A toy-sized horse gallops on a table automaton, and this is its far hind leg. Both hind legs and the tail swing together about the hip, some 26°, 90 times a minute. The drive comes in at the near leg.

Distances are from the body's middle plane. The body's outer faces are at 6 mm each side, with 12.3 mm hip bores through the 2.5 mm side plates. The tail fills the middle 6 mm and has a 6.2 mm square hole. On the near side, the near leg has a 6.2 mm square seat from 3 to 9.3 mm, then a 5.2 mm round hole out to its face at 10.5 mm. It is glued to the axle, which keeps both legs on the body; the tail stays dry. This leg must trail the near one by 24°, further under the body.

If the drive is forced at mid-stroke, the hip may see 0.47 N m. Indoor use; 30 a year.

Three pieces must swing as one, so this leg carries the axle for all of them. It is PLA, printed solid, with the leg's outer face on the bed and the axle standing up in steps that only get smaller.

The first step is a 12 mm journal, which turns in the far side plate and ends at the tail. Next comes a 6 mm square that keys the tail and the near leg. It is turned 24° against the leg's outline, so the lag is built in and needs no setting by hand. The square stops 0.4 mm short of its seat's end. A 5 mm round end then passes through the near leg and shows 1 mm outside.

The square carries the forced load: 470 N mm/(0.208 × 6³) = 10 MPa in torsion, which is acceptable across printed layers. The leg is 4 mm thick and runs 0.5 mm off the body.

CAD program (CadQuery, mm):

```python
"""Far hind leg. Its hub is the far journal; the square beyond it keys the tail and the near leg."""

import cadquery as cq

GAP = 0.4  # between the square's end and the end of its seat
LEAD = 0.4  # lead-in chamfer of bores and pins
FRAME_HALF = 16
GEAR_FACE = 30
CORE_T = 7
LEG_T, TAIL_T = 4, 6
AXLE_PROUD = 1
HIP_END_D = 5
HIP_JOURNAL_D = 12
HIP_SQUARE = 6
SEAT_FLOOR = 1.2  # of the near leg, from the end of the square's seat to its outer face
FAR_LEG_LAG = 24  # degrees further under the body than the near legs
CORNER_R = 0.6
HIND_LEG_OUTLINE = [  # from the hip
    [(26.2, 3.7), (22.2, 1.4), (16.7, -0.4), (13.5, 0.2), (10.2, 4.4), (6.2, 8.8), (1.2, 10.2), (-4.6, 8.3), (-9, 4.3), (-10.3, 0), (-8.3, -4.8), (-3.3, -8.9), (2.2, -10.7), (9.2, -10.3), (16.2, -8.8), (22.2, -5.8), (26.7, -4.8), (29.7, -7.5), (32, -12.7), (34.5, -18)],
    [(34.5, -18), (38.7, -20.7)], [(38.7, -20.7), (42, -12.3)], [(42, -12.3), (36.2, -9.8), (31.7, -4.3), (28.2, 1.8), (26.2, 3.7)],
]
HORSE_Y = -FRAME_HALF - CORE_T / 2
LEG_OUT = GEAR_FACE + HORSE_Y  # from the body's middle plane to each leg's outer face


def outline(runs):
    shape = cq.Workplane("XY")
    for run in runs:
        shape = shape.lineTo(*run[1]) if len(run) == 2 else shape.spline(run)
    return shape.close()


# Its outer face lies on z = 0, and the axle stands on it in steps
leg = outline(HIND_LEG_OUTLINE).extrude(LEG_T).edges("|Z").fillet(CORNER_R)
journal = cq.Workplane("XY").circle(HIP_JOURNAL_D / 2).extrude(LEG_OUT - TAIL_T / 2)
square = (
    cq.Workplane("XY")
    .transformed(rotate=(0, 0, FAR_LEG_LAG))
    .rect(HIP_SQUARE, HIP_SQUARE)
    .extrude(2 * LEG_OUT - SEAT_FLOOR - GAP)
)
end = cq.Workplane("XY").circle(HIP_END_D / 2).extrude(2 * LEG_OUT + AXLE_PROUD)

result = leg.union(journal).union(square).union(end).faces(">Z").edges().chamfer(LEAD)
```
